Heat must be kept from streaming out of the rear of a vacuum furnace. Four equal screens, 1.5 mm apart, are planned, so 240 a year.

- Datum: the furnace axis. The foil wall round the screens has a 72 mm bore.
- Four upright strips, 0.5 mm thick, stand at 45, 135, 225 and 315 degrees, with their inner edges at 33 mm radius. Each has a slot 0.5 mm high for every screen, cut out to 34.3 mm radius. The strips are pushed in from the side once the screens are in place.
- A 14 mm tube runs up the axis.
- Ceramic tubes of 4.5 mm pass at x = ±32, y = ±4 mm.
- A heater at up to 1,650 °C glows in front. Ultra-high vacuum.

A screen works by reflecting heat, so it needs surface, not thickness. It is tantalum foil of 0.1 mm, which withstands the heat and gives off little gas. A laser cuts it flat.

The disc is 71.6 mm across and so nearly closes the 72 mm wall. At each strip a notch 1 mm wide runs in to a radius of 34.2 mm. The foil inside the notch enters the strip's slot by 1.2 mm, which holds the disc at its height, and the notch's sides stop it turning. No weld or spacer is needed.

The holes are only slightly larger than what passes: 15 mm for the tube and 5 mm for the ceramics. Wider holes would let more heat through, and tighter ones would catch the foil as parts grow.

CAD program (FreeCAD, mm):

```python
"""Bottom shield."""

import FreeCAD as App
import Part
from FreeCAD import Vector

SLIP = 0.1  # radial play between a notch's root and the root of the strip's slot
PORT_R = 32
ROD_ANGLES = (45, 135, 225, 315)
FOIL = 0.1
STEM_D = 14
PIN_OFFSET = 4
RING_D = 71.6
RAIL_ROOT = 34.3
RAIL_NOTCH = 1
DISC_HOLE = 5
UP = Vector(0, 0, 1)
LEADS = [(x, y) for x in (PORT_R, -PORT_R) for y in (PIN_OFFSET, -PIN_OFFSET)]

# the seam of the rim lies in the first notch
disc = Part.makeCylinder(RING_D / 2, FOIL).rotated(Vector(), UP, ROD_ANGLES[0])

root = RAIL_ROOT - SLIP
notch = Part.makeBox(RING_D - root, RAIL_NOTCH, FOIL, Vector(root, -RAIL_NOTCH / 2, 0))
cutters = [notch.rotated(Vector(), UP, a) for a in ROD_ANGLES]
cutters.append(Part.makeCylinder((STEM_D + 1) / 2, FOIL))
cutters += [Part.makeCylinder(DISC_HOLE / 2, FOIL, Vector(x, y, 0)) for x, y in LEADS]

result = disc.cut(cutters)
Part.show(result)
```
